Floor of a 10 kg benchtop robot: it carries all the rest, and stands on four rubber feet. Datum: housing's front left corner, in mm; x right, y back.

- Housing outline 360 x 282, with a tail x 100 to 198 back to y 342; walls 3.5 thick.
- Chassis beam on top (x 65 to 346, y 211 to 245.5): M5 from below at x 90, 150, 230, 325, y 228.
- Housings, M4 from below: (18, 18), (18, 170), (192, 88), (216, 48), (344, 48), (216, 178), (72, 270), (344, 270), (236, 254), (113, 329), (185, 329).
- Feet, M3: x 42 and 318, y 22 and 266.
- A board tray, x 225.5 to 356, y 78 to 202, closes an opening from below; its M3 screws are at x 230.5 and 345, y 83 and 197. The board, x 237.5 to 355.5, y 90 to 190, passes through.
- A leaning hand puts 100 N on the beam, acting 195 ahead of its screws.
- Spilt liquid; 400 a year.

The hand's load runs forward from the beam to the front feet, and the plate bends between them. The feet take about 95 N, which gives 16 N m at the back of the board opening. There 231 mm of width is left. In 3.04 mm sheet that is about 45 MPa and some 2 mm of sag, before the housing helps. Half the thickness would sag eight times as much.

Stainless 304 needs no coating under a wet deck, and a flat blank takes its outline and clearance holes in one laser cut. The 3 mm thickness also takes the M3 threads for feet and tray directly.

The edge lies at least 4 mm inside the housing's outline, about half a millimetre or more clear of its walls. The board opening runs out through the right edge, because the board's sockets end close to the housing wall. It is 104 mm deep, 2 mm more than the board at front and back.

The part in CadQuery (millimetres):

```python
"""Bottom plate."""

import cadquery as cq

CLEARANCE = {2: 2.4, 2.5: 2.9, 3: 3.4, 4: 4.5, 5: 5.5}
PLATE = 3.04
TOWER_X = 149
WALL = 3.5
WIDTH = 360
BEAM_BACK = 282
DEPTH = 342
TOWER_W = 96
DECK_BOSSES = [(18, 18), (18, 170), (192, 88)]
POSTS = {40: [(216, 48), (344, 48), (216, 178)], 60: [(72, 270), (344, 270), (236, 254)], 90: [(TOWER_X - 36, 329), (TOWER_X + 36, 329)]}  # by length
FEET = [(x, y) for y in (22, 266) for x in (42, 318)]
X_RAIL_Y = 228
BOARD_X = 237.5
BOARD_Y = 90
BOARD_D = 100
HATCH_LEFT, HATCH_FRONT, HATCH_BACK, TRAY_LAP = BOARD_X - 2, BOARD_Y - 2, BOARD_Y + BOARD_D + 2, 10
PLATE_GAP = WALL + 0.5  # from the housings' outside to the bottom plate's edge

BEAM_SCREWS = [(x, X_RAIL_Y) for x in (90, 150, 230, 325)]
HOUSING_SCREWS = DECK_BOSSES + POSTS[40]
COVER_SCREWS = POSTS[60] + POSTS[90]
TRAY_TAPS = [(x, y) for x in (HATCH_LEFT - TRAY_LAP / 2, WIDTH - 15) for y in (HATCH_FRONT - TRAY_LAP / 2, HATCH_BACK + TRAY_LAP / 2)]

gap, box = PLATE_GAP, TOWER_W / 2 - WALL

hatch = (
    cq.Workplane("XY")
    .box(WIDTH - HATCH_LEFT, HATCH_BACK - HATCH_FRONT, PLATE, centered=False)
    .edges("|Z and <X")
    .fillet(3)
    .translate((HATCH_LEFT, HATCH_FRONT, 0))
)

plate = (
    cq.Workplane("XY")
    .polyline([
        (gap, gap),
        (WIDTH - gap, gap),
        (WIDTH - gap, BEAM_BACK - gap),
        (TOWER_X + box, BEAM_BACK - gap),
        (TOWER_X + box, DEPTH - gap),
        (TOWER_X - box, DEPTH - gap),
        (TOWER_X - box, BEAM_BACK - gap),
        (gap, BEAM_BACK - gap),
    ])
    .close()
    .extrude(PLATE)
    # inner corners beside the tower
    .edges("|Z")
    .edges("not(<X or >X or >Y)")
    .fillet(2)
    # outer corners
    .edges("|Z")
    .edges("<X or >X or >Y")
    .fillet(3)
    .cut(hatch)
)

# screw holes and taps
for points, d in (
    (BEAM_SCREWS, CLEARANCE[5]),
    (HOUSING_SCREWS + COVER_SCREWS, CLEARANCE[4]),
    (FEET + TRAY_TAPS, 3),
):
    plate = plate.cut(cq.Workplane("XY").pushPoints(points).circle(d / 2).extrude(PLATE))

result = plate
```
